Ten of these a year hold a three-fingered hand together at its middle. Coordinates start at the middle finger's root joint: x across, y up, z forward. The finger's flange, 18 mm wide, seats at z −16 with M2.5 screws at x ±5.2, y −15 and a 2.5 mm dowel between them. The finger's actuator, at the flange's back, reaches down to y −10.5. Behind, a plate 23 mm high (centre y −30) faces z −25.5, with M4 screws at y −23.5 and −36.5 and 2.5 mm dowels at x ±8, y −31. A palm plate's back lies at z −12.5 and can be seated below y −20; its M2 screws come from behind at x ±9.5, y −24 and −38. On each side a carrier, 18 mm wide, z −16 to −21, turns about x ±30, y −30 with 1.71 N m and must be stopped 2° inside upright. Its front bears an outer finger's flange, which widens upward from 18 to 21 mm. A cable stay on one carrier's inner side reaches down to y −14.8.

Three faces at different depths have to stay true to each other, so I mill them on one block of 6061. The finger seats at z −16, the palm plate 3.5 mm further forward, and the rear plate on the back. The body is 24 mm wide.

The finger gets two M2.5 threads and a pressed dowel. The M4 threads run through the full 13 mm, and the palm's screws pass in 2.4 mm holes.

To stop the carriers, a wing grows from each side to x 20.5, its end cut at 2° so that the carrier's side meets it flat. It begins at y −15.6, under the cable stay, and is 3.4 mm high. The carrier pushes it end on. A stalled drive gives 1.71 / 0.0127 = 135 N over 3.4 × 4 mm, about 10 MPa. The wings' front lies 1 mm behind the finger's seat, clear of the flanges that the carriers bring past.

The part in OpenSCAD (millimetres):

```openscad
// Centre block.

$fn = 96;
eps = 0.01;

PITCH = 30;
SWIVEL_DROP = 30;
SWIVEL_HOME = 2;  // a carrier meets its stop this far inside the parallel position
LEAD_IN = 0.3;
DOWEL_D = 2.5;
DOWEL_PRESS = 2.48;
FRAME_BACK = -16;
TAB_W = 18;
TAB_ROW = -15;
TAB_SCREWS = 5.2;
TUBE_D = 20;
PALM_T = 2;
PAD_T = 0.5;
PALM_FRONT = -TUBE_D / 2 - PAD_T;  // a finger's link, TUBE_D thick, lies on the palm's rubber pad when it is bent square
PALM_SCREWS = [for (x = [-9.5, 9.5], y = [-24, -38]) [x, y]];  // from behind
BLOCK_W = 24;
BLOCK_TOP = -11;
BLOCK_STEP = -20.3;
// the centre block's wings stop the carriers, under the cable stay
WING_TOP = -15.6;
WING_H = 3.4;
WING_FRONT = -17;
WING_FILLET = 5.5;
PLATE_H = 23;
PLATE_FRONT = -25.5;
SPINE_SCREWS = [-23.5, -36.5];
SPINE_DOWELS = [-8, 8];

SIDES = [-1, 1];
PALM_BACK = PALM_FRONT - PALM_T;

side = BLOCK_W / 2;
crown = TAB_W / 2 + 1;
bottom = -SWIVEL_DROP - PLATE_H / 2;

// Where a carrier's side lies at its stop.
function wing_end(y) =
    [PITCH - TAB_W / 2 / cos(SWIVEL_HOME) - (y + SWIVEL_DROP) * tan(SWIVEL_HOME), y];

// A through hole along z.
module drilled(at, d, back, front) {
    translate([at.x, at.y, front - eps])
        cylinder(d = d, h = back - front + 2 * eps);
}

// A countersink that opens upward from its mouth at z = 0.
module lead_in(d) {
    translate([0, 0, -LEAD_IN])
        cylinder(r1 = d / 2, r2 = d / 2 + LEAD_IN + eps, h = LEAD_IN + eps);
}

// Two tapped holes and the dowel's hole that take a root flange.
module tab_seat() {
    for (s = SIDES)
        drilled([s * TAB_SCREWS, TAB_ROW], 2.5, FRAME_BACK, PLATE_FRONT);
    drilled([0, TAB_ROW], DOWEL_PRESS, FRAME_BACK, PLATE_FRONT);
    translate([0, TAB_ROW, FRAME_BACK])
        lead_in(DOWEL_PRESS);
}

// A blind reamed hole with its deeper core, upward from z = 0.
module blind_dowel(d, depth) {
    translate([0, 0, -eps]) {
        cylinder(d = d, h = depth + eps);
        cylinder(d = d - 0.2, h = depth + 0.6 + eps);
    }
    mirror([0, 0, 1])
        lead_in(d);
}

module outline() {
    tip = wing_end(WING_TOP - WING_H);
    half = [
        [side, bottom],
        [side, tip.y + side - tip.x],
        tip,
        wing_end(WING_TOP),
        [crown + BLOCK_TOP - WING_TOP, WING_TOP],
        [crown, BLOCK_TOP]
    ];
    offset(r = -WING_FILLET)
        offset(delta = WING_FILLET)
            polygon(concat(half, [for (i = [len(half) - 1 : -1 : 0]) [-half[i].x, half[i].y]]));
}

module plate() {
    difference() {
        translate([0, 0, PLATE_FRONT])
            linear_extrude(FRAME_BACK - PLATE_FRONT)
                outline();
        for (s = SIDES)
            translate([s > 0 ? side : -PITCH, -SWIVEL_DROP, WING_FRONT])
                cube([PITCH - side, BLOCK_TOP + SWIVEL_DROP, FRAME_BACK - WING_FRONT + eps]);
    }
}

difference() {
    union() {
        plate();
        translate([-side, bottom, FRAME_BACK - eps])
            cube([BLOCK_W, BLOCK_STEP - bottom, PALM_BACK - FRAME_BACK + eps]);
    }
    tab_seat();
    for (p = PALM_SCREWS)
        drilled(p, 2.4, PALM_BACK, PLATE_FRONT);
    for (y = SPINE_SCREWS)
        drilled([0, y], 4, PALM_BACK, PLATE_FRONT);
    for (x = SPINE_DOWELS)
        translate([x, -SWIVEL_DROP - 1, PLATE_FRONT])
            blind_dowel(DOWEL_D, 4);
}
```
